Design the fixed core of an outer-rotor motor for a drone. Heights are from its foot, z = 0. The foot bolts to a flat table with four M6 screws on an 82 mm circle.

A wound stator, 124 mm inside and 25 mm high, sits from z = 27; its coils reach 6 mm lower. Two 20 × 42 × 12 bearings share the axis, at z = 8 to 20 and 40 to 52, with spacers between their outer and their inner rings, and a 42 mm cap fills the bore below them. The rotor is a shell of 180 mm whose edge turns at z = 18, and a 56 mm disc on the shaft turns at z = 56.

Torque peaks at 36 N·m and thrust at 415 N, in either direction, as some motors hang upside down. Cooling air is drawn up through the windings, in rain and spray. 400 pieces a year.

Alignment comes first, since the rotor runs close round the stator. Both bearings therefore sit in one straight 42.02 mm bore, cut in the same set-up, and enter from the foot. A lip at the top, open to 37 mm, stops the outer ring: 415 N on it is little more than 1 MPa. Thrust the other way goes into the cap.

The stator is bonded on a thin ring of 123.9 mm and stops on a small shoulder at z = 27. Over that area, 36 N·m shears the adhesive by only 0.06 MPa, so a 2.5 mm wall will do.

Between column and ring the floor is 5 mm thick over the 100 mm foot, with four windows; the 16 mm spokes left between them carry the screws. Beyond the foot the cone underneath thins it to 1.85 mm at the ring, where 36 N·m shears it by only 0.9 MPa. A rim of 172 mm, with twelve more windows, lies 3 mm under the turning shell and lets air reach the coils. It is turned from 6061-T6, then the well and windows are milled.

CAD program (FreeCAD, mm):

```python
"""Stator seat."""

import math
import FreeCAD as App
import Part
from FreeCAD import Vector

GLUE = 0.1  # play of a bonded seat, on the diameter
LEAD_IN = 0.5
CLEAR = {3: 3.4, 4: 4.5, 5: 5.5, 6: 6.6, 8: 9, 10: 10.2}
MOTOR_PCD, SEAT_FOOT_D, SEAT_D, SEAT_FLOOR, SEAT_CONE, SEAT_RIM, SEAT_H = 82, 100, 172, 5, 12, 15, 52
COLUMN_D, SEAT_RING_WALL, SEAT_SPOKES, SPOKE_W = 48, 2.5, 12, 6
SEAT_SHOULDER, SEAT_SHOULDER_H = 1.5, 2  # the stator stops on it
BEARING_SHOULDER = 37
BEARING_LIP = 2
BEARING_SEAT = 42.02
STATOR_ID = 124
STATOR_Z = 27


def polar(r, angle):
    return r * math.cos(math.radians(angle)), r * math.sin(math.radians(angle))


MOTOR_SCREWS = [polar(MOTOR_PCD / 2, 90 * k) for k in range(4)]


def turned(profile):
    """Revolves a half section of (radius, z) points about z."""
    points = [Vector(r, 0, z) for r, z in profile]
    section = Part.Face(Part.makePolygon(points + points[:1]))
    return section.revolve(Vector(0, 0, 0), Vector(0, 0, 1), 360)


def windows(count, inner, outer, spoke, radius, height, turn=0):
    """A ring of windows between straight spokes, the first spoke at turn."""
    step = 360 / count

    def corners(r):
        """Start, middle and end of a window's arc at radius r."""
        start = math.degrees(math.asin(spoke / 2 / r))
        return [Vector(*polar(r, angle)) for angle in (start, step / 2, step - start)]

    a, a_mid, b = corners(inner)
    d, d_mid, c = corners(outer)
    wire = Part.Wire([
        Part.Arc(a, a_mid, b).toShape(),
        Part.LineSegment(b, c).toShape(),
        Part.Arc(c, d_mid, d).toShape(),
        Part.LineSegment(d, a).toShape(),
    ])
    window = Part.Face(wire).extrude(Vector(0, 0, height))
    window = window.makeFillet(radius, [e for e in window.Edges if e.BoundBox.ZLength > height / 2])
    return [window.rotated(Vector(0, 0, 0), Vector(0, 0, 1), turn + k * step) for k in range(count)]


SEAT_BORE_R, SEAT_RING_R = BEARING_SEAT / 2, (STATOR_ID - GLUE) / 2
SEAT_OUTSIDE = [
    (SEAT_FOOT_D / 2, 0), (SEAT_D / 2, SEAT_CONE), (SEAT_D / 2, SEAT_RIM), (SEAT_RING_R, SEAT_RIM),
    (SEAT_RING_R, STATOR_Z - SEAT_SHOULDER_H), (SEAT_RING_R + SEAT_SHOULDER, STATOR_Z - SEAT_SHOULDER_H),
    (SEAT_RING_R + SEAT_SHOULDER, STATOR_Z), (SEAT_RING_R, STATOR_Z),
    (SEAT_RING_R, SEAT_H - LEAD_IN), (SEAT_RING_R - LEAD_IN, SEAT_H),
    (SEAT_RING_R - SEAT_RING_WALL, SEAT_H), (SEAT_RING_R - SEAT_RING_WALL, SEAT_FLOOR),
    (COLUMN_D / 2, SEAT_FLOOR), (COLUMN_D / 2, SEAT_H + BEARING_LIP),
]
SEAT_INSIDE = [(BEARING_SHOULDER / 2, SEAT_H + BEARING_LIP), (BEARING_SHOULDER / 2, SEAT_H), (SEAT_BORE_R, SEAT_H), (SEAT_BORE_R, LEAD_IN), (SEAT_BORE_R + LEAD_IN, 0)]

hub = turned(SEAT_OUTSIDE + SEAT_INSIDE)
cuts = windows(4, COLUMN_D / 2 + 4, SEAT_RING_R - 7, 16, 6.5, SEAT_FLOOR)
cuts += windows(SEAT_SPOKES, SEAT_RING_R + 4, SEAT_D / 2 - 3, SPOKE_W, 5.5, SEAT_RIM, 180 / SEAT_SPOKES)
cuts += [Part.makeCylinder(CLEAR[6] / 2, SEAT_FLOOR, Vector(x, y, 0)) for x, y in MOTOR_SCREWS]

result = hub.cut(cuts).removeSplitter()
Part.show(result)
```
